Job: carry a plain 40 mm shaft (h6 to h8) inside a ball bearing insert and lock to it. The bore is 40 mm, 0 to +0.018. ISO 9628 sets the width at 49.2 mm, with the ball plane, our datum, 19 mm from the short end.

Neighbours:
- Nine 12 mm balls on a 60 mm circle, 0.03 mm total radial play; outer groove 72.015 mm across its bottom.
- Two M8 x 1 x 10 cup-point screws, 8 mm from the long end and 120 degrees apart, tightened to 8.5 N·m.
- A rubber lip each side, 52.4 mm free bore, rubbing 8.5 to 9.4 mm from the ball plane. It is slid on over the ring's end and must not be cut.
- A pressed dust disc each side, 0.5 mm thick, 51.92 mm bore, with a 1 mm radius where the bore meets its inner face. Its outer face must stop at 11.3 mm.

Loads: 17.8 kN radial at rest, about 9.9 kN on one ball; up to 3,000 rpm. Yearly need: 50,000.

One end of this ring wants to be hard and the other tough. I turn it from 100Cr6 tube and induction harden only the race and the seal lands. The screw end stays soft, so the threads don't crack.

The ends are ground to 52 mm. A 52.4 mm lip therefore passes the tapped holes with 0.2 mm a side to spare, then climbs a 30 degree ramp onto a raised 53 mm land, where it is stretched 0.3 mm a side. The same ramp stops the dust disc at its place, and 52 mm gives its 51.92 mm bore a press fit.

The wall is 6 mm at the screws. After a shallow countersink, 5.5 mm of thread is left, which at 1 mm pitch is five and a half turns. Under the race 4 mm remains. All end corners have 1.5 mm chamfers to lead in the shaft and the lips.

CAD program (CadQuery, mm):

```python
"""Inner ring."""

from math import cos, radians, sin, sqrt, tan
import cadquery as cq

BORE, INNER_W, INNER_BACK = 40.01, 49.2, 19  # ISO 9628, UC 208: the bore is 40 +0.018/0
INNER_FRONT = INNER_W - INNER_BACK
INNER_D, INNER_CHAMFER = 52, 1.5
LAND_D, LAND_RAMP = 53, 30  # the lips run on a raised land, whose ramps lead them on and stop the flingers
BALL_D = 12
PITCH_D = 60
RACE_R, RADIAL_PLAY = 0.52 * BALL_D, 0.03
INNER_RACE = (PITCH_D - BALL_D) / 2 - RADIAL_PLAY / 4 + RACE_R  # radius to the centre of the groove's arc
RACE_Z = sqrt(RACE_R**2 - (INNER_RACE - LAND_D / 2) ** 2)  # half the groove's width at the land
SCREW_D = 8
SCREW_L = 10
SCREW_Z = INNER_FRONT - 8
SCREW_ANGLES = (-10, -130)
SCREW_SINK = 9
FLINGER_Z = 11.3
FLINGER_BEND = 0.5
FLINGER_T = 0.5
RAMP_FOOT = FLINGER_Z + FLINGER_BEND - (FLINGER_BEND + FLINGER_T) * tan(radians(LAND_RAMP / 2))  # the ramp touches the collar's bend
LAND_Z = RAMP_FOOT - (LAND_D - INNER_D) / 2 / tan(radians(LAND_RAMP))


def screw_places(radius):
    places = []
    for angle in SCREW_ANGLES:
        x, y = cos(radians(angle)), sin(radians(angle))
        places.append(cq.Plane(origin=(radius * x, radius * y, SCREW_Z), xDir=(0, 0, -1), normal=(x, y, 0)))
    return places


ring = (
    cq.Workplane("XZ")
    .moveTo(BORE / 2, -INNER_BACK + INNER_CHAMFER)
    .lineTo(BORE / 2 + INNER_CHAMFER, -INNER_BACK)
    .lineTo(INNER_D / 2 - INNER_CHAMFER, -INNER_BACK)
    .lineTo(INNER_D / 2, -INNER_BACK + INNER_CHAMFER)
    .lineTo(INNER_D / 2, -RAMP_FOOT)
    .lineTo(LAND_D / 2, -LAND_Z)
    .lineTo(LAND_D / 2, -RACE_Z)
    .threePointArc((INNER_RACE - RACE_R, 0), (LAND_D / 2, RACE_Z))
    .lineTo(LAND_D / 2, LAND_Z)
    .lineTo(INNER_D / 2, RAMP_FOOT)
    .lineTo(INNER_D / 2, INNER_FRONT - INNER_CHAMFER)
    .lineTo(INNER_D / 2 - INNER_CHAMFER, INNER_FRONT)
    .lineTo(BORE / 2 + INNER_CHAMFER, INNER_FRONT)
    .lineTo(BORE / 2, INNER_FRONT - INNER_CHAMFER)
    .close()
    .revolve(360, (0, 0, 0), (0, 1, 0))
)
for place in screw_places(INNER_D / 2):
    ring = ring.copyWorkplane(cq.Workplane(place)).cskHole(SCREW_D, SCREW_SINK, 90, depth=SCREW_L)

result = ring
```
